Mop water must not run into the opening where the couch's low link passes through the floor. Design the low dam that goes round it.

The opening has a radius of 222 about the link's turning axis. The floor round it has a rubber covering in two halves, with a 2 mm seam between them on a straight line through that axis; a rubber strip, squeezed in flush with the floor, seals it. Each half is rolled back for service, so nothing may tie them together.

The link turns above. Its skirt hangs to 10 mm above the floor, at a radius of 295 to 297 at the round end, and must never touch the dam. There is no load beyond cleaning, with water and detergents. Eight pieces a year, two to a couch.

A half ring on each half of the covering answers the service need: each piece rolls back with the floor it is glued to. Each end runs 0.3 mm past the middle of the seam. At both places where the ring crosses it, the ends so press together by 0.6 mm, and still part freely when a half is rolled back. With a gap of only 0.4 mm between them, mop water would seep through there toward the opening.

I cut it by laser from 6 mm NBR sheet. Rubber follows the covering when it is rolled, which a metal strip would not, and eight pieces a year don't pay for an extrusion die or a mould.

At 6 high it passes 4 mm under the skirt. The ring runs from radius 285 to 300, so it stands on sound covering 63 mm outside the opening's edge. Its 15 mm width gives each half about 138 cm² to glue, and makes it wider than it is high, so a mop doesn't roll it over.

The part in build123d (millimetres):

```python
"""Upstand."""

import math
from types import SimpleNamespace as Sizes
from build123d import *

UPSTAND = Sizes(outer=300, width=15, height=6, press=0.6)  # the ends of the two halves press together by so much
SEAM = 0.4
HERE = Location()


def plate(outline, z0, z1, mode=Mode.ADD, on=HERE):
    extrude(on * Pos(0, 0, z0) * outline, z1 - z0, dir=Axis(on).direction, mode=mode)


def sector(inner, outer, angle):
    """A ring segment that starts at +x, less the gap to its neighbours."""
    with BuildSketch() as outline:
        with BuildLine():
            gap = math.degrees(SEAM / 2 / outer)
            arcs = [CenterArc((0, 0), r, gap, angle - 2 * gap) for r in (inner, outer)]
            for end in (0, 1):
                Line(arcs[0] @ end, arcs[1] @ end)
        make_face()
    return outline.sketch


with BuildPart() as upstand:  # half of the dark ring under the skirt's round end; keeps mop water out of the opening round the link's turning axis
    past = math.degrees((SEAM + UPSTAND.press) / 2 / UPSTAND.outer)  # makes up for the sector's gap, and adds the press
    plate(Rot(0, 0, -past) * sector(UPSTAND.outer - UPSTAND.width, UPSTAND.outer, 180 + 2 * past), 0, UPSTAND.height)

result = upstand.part
```
